The electronics of a robot's wrist joint need a cover that people may lean on and a fitter can remove. Take as datum the point where the joint axis meets the housing's rim, which slopes 18°. The housing is 77 mm across; inside its rim is a drafted rebate, 74.6 mm across and 5.4 deep. Three standoffs with M3 threads end 22.6 above the datum on a 59 mm circle, at 60°, 180° and 300° from the rim's high side. They stand on the circuit board, so sideways pushes must go into the housing instead. The board is 67 mm across with its top at 12.6, and a cable post on it rises to 20.3. Heights may stray by 0.8 mm. Dust and splashes must stay out (IP54). Make 12,000 a year.

At 12,000 a year a mould pays, and PC-ABS is tough and can be coloured throughout, so the lid needs no paint.

The uncertain height rules out a gasket squeezed between lid and rim. Instead a spigot enters the rebate and seals on the radius: a 1.8 mm O-ring, squeezed to 1.42 mm, keeps its grip while the lid stands higher or lower. The lid's edge is drawn 0.8 mm clear of the rim for this.

Above the O-ring, twelve ribs 0.25 mm high centre the spigot in the rebate. They lead a sideways push into the housing, and are easier to mould to size than a full ring.

The roof is 2 mm thick and lies 29 mm above the datum, clear of the cable post. Its 11 mm edge radius is kind to hands. Three wells sink the screw heads, and leave 2 mm of plastic on each standoff. Splashes collect in the wells, so a nylon washer, 6 mm across and 0.5 mm thick, seals the hole under each head. A bead 1.2 mm proud of the housing runs round the lid's edge.

The part in FreeCAD (millimetres):

```python
"""Small lid. The brief's datum lies on the axis at z = 28; the rim's high side is toward +x."""

import math

import FreeCAD as App
import Part
from FreeCAD import Vector

LEAD = 0.5  # lead-in chamfer
DRAFT = math.tan(math.radians(1.5))


class Sizes:
    """The sizes of one joint. Its axis is z, from the output to the lid; its neck points along x."""

    r = 38.5
    rim, rim_slope = 28, 18
    top, top_slope, top_r, top_round = 57, 0, 36.5, 11
    post_r, posts = 29.5, (60, 180, 300)
    # frameless motor, shaft and wire tube
    stack_z, stack_l, coil_l = -7.5, 10, 3.5


j = Sizes()
PLATE_T = 4.5
PILOT_L = 1.5
BOARD_POST = 25
LID_POST = 10
BOARD_T = 1.6
j.stack_top = j.stack_z + j.stack_l
j.plate_z = j.stack_top + j.coil_l + 2
j.sleeve_top = j.plate_z + PILOT_L
j.post_z = j.sleeve_top + PLATE_T
j.board_z = j.post_z + BOARD_POST
j.lid_seat = j.board_z + BOARD_T + LID_POST
LID_WALL, LID_BEAD, LID_BEAD_H, LID_GAP, LID_RECESS_R = 2, 1.2, 2.4, 0.8, 3.3
LID_CORD_SQUEEZED = 1.42
LID_HOLE = 3.6
REBATE_WALL = 1.2
LID_PILOT_L = 2
LID_SPIGOT_L = 4.6
LID_LIP = 3.8
LID_RIBS, LID_RIB_W, LID_RIB_H = 12, 1.5, 0.25
UP = Vector(0, 0, 1)


def spoke(angle, r, z=0):
    a = math.radians(angle)
    return Vector(r * math.cos(a), r * math.sin(a), z)


def from_above(angles, r, z):
    return [spoke(a, r, z) for a in angles]


def sloped(z, angle):
    """A plane through the joint's axis at z that rises toward the neck."""
    return App.Placement(Vector(0, 0, z), App.Rotation(Vector(0, 1, 0), -angle))


def rim_oval(r, lift):
    """Where a cylinder of radius r meets the sloping rim."""
    ellipse = Part.Ellipse(Vector(0, 0, 0), r / math.cos(math.radians(j.rim_slope)), r)
    oval = Part.Wire([ellipse.toShape()])
    oval.Placement = sloped(j.rim + lift, j.rim_slope)
    return oval


def rebate_oval(lift, inset=0):
    """The drafted wall of the rebate that takes the lid; one slide casts it, and it is masked from the paint"""
    return rim_oval(j.r - REBATE_WALL + lift * DRAFT - inset, lift)


def lid_crown(rim, top_r, inset=0):
    top = Part.Wire([Part.makeCircle(top_r)])
    top.Placement = sloped(j.top - inset, j.top_slope)
    crown = Part.makeLoft([rim, top], True, True)
    top_edges = [e for e in crown.Edges if abs(e.CenterOfMass.z - (j.top - inset)) < 1e-3]
    return crown.makeFillet(j.top_round - inset, top_edges)


def lid_spigot():
    """The pilot's ribs centre the lid, and lead a push on it into the housing; the seal is stretched round the step below them"""
    pilot = Part.makeLoft([rebate_oval(-LID_PILOT_L), rebate_oval(LID_GAP)], True, True)
    ribs = []
    for i in range(LID_RIBS):
        corner = Vector(j.r - REBATE_WALL - LID_WALL / 2, -LID_RIB_W / 2, 0)
        rib = Part.makeBox(LID_WALL, LID_RIB_W, 2 * j.r, corner)
        rib.rotate(Vector(0, 0, 0), UP, (180 + 360 * i) / LID_RIBS)
        ribs.append(rib)
    ribbed = Part.makeCylinder(j.r - REBATE_WALL - LID_RIB_H, 2 * j.r).multiFuse(ribs).removeSplitter()
    step = Part.makeLoft([rebate_oval(lift, LID_CORD_SQUEEZED) for lift in (-LID_SPIGOT_L, 0)], True, True)
    return pilot.common(ribbed).fuse(step).removeSplitter()


def lid_skin():
    crown = lid_crown(rim_oval(j.r, LID_GAP + 0.5), j.top_r)
    bead = Part.Face(rim_oval(j.r + LID_BEAD, LID_GAP)).extrude(UP * LID_BEAD_H)
    skin = crown.fuse(bead).fuse(lid_spigot()).removeSplitter()
    for p in from_above(j.posts, j.post_r, j.lid_seat + LID_WALL):
        skin = skin.cut(Part.makeCone(LID_RECESS_R, LID_RECESS_R + 20 * DRAFT, 20, p))
    return skin


def slot(x1, x2, r, z):
    """A slot along x, with its round ends centred on x1 and x2"""
    return Part.Wire([
        Part.LineSegment(Vector(x1, -r, z), Vector(x2, -r, z)).toShape(),
        Part.Arc(Vector(x2, -r, z), Vector(x2 + r, 0, z), Vector(x2, r, z)).toShape(),
        Part.LineSegment(Vector(x2, r, z), Vector(x1, r, z)).toShape(),
        Part.Arc(Vector(x1, r, z), Vector(x1 - r, 0, z), Vector(x1, -r, z)).toShape(),
    ])


def lid_room():
    """The hollow and the screw holes"""
    mouth = j.r - LID_LIP
    room = lid_crown(rim_oval(mouth, -LID_SPIGOT_L - 1), min(j.top_r - LID_WALL, mouth - LEAD), LID_WALL)
    boss_r = LID_RECESS_R + LID_WALL
    for a in j.posts:
        boss = Part.makeLoft([
            slot(j.post_r, j.post_r + 12, boss_r - 20 * DRAFT, j.lid_seat),
            slot(j.post_r, j.post_r + 12, boss_r, j.lid_seat + 20),
        ], True, True)
        boss.rotate(Vector(0, 0, 0), UP, a)
        room = room.cut(boss)
    holes = [Part.makeCylinder(LID_HOLE / 2, LID_WALL, p) for p in from_above(j.posts, j.post_r, j.lid_seat)]
    return room.multiFuse(holes).removeSplitter()


result = lid_skin().cut(lid_room()).removeSplitter()
Part.show(result)
```
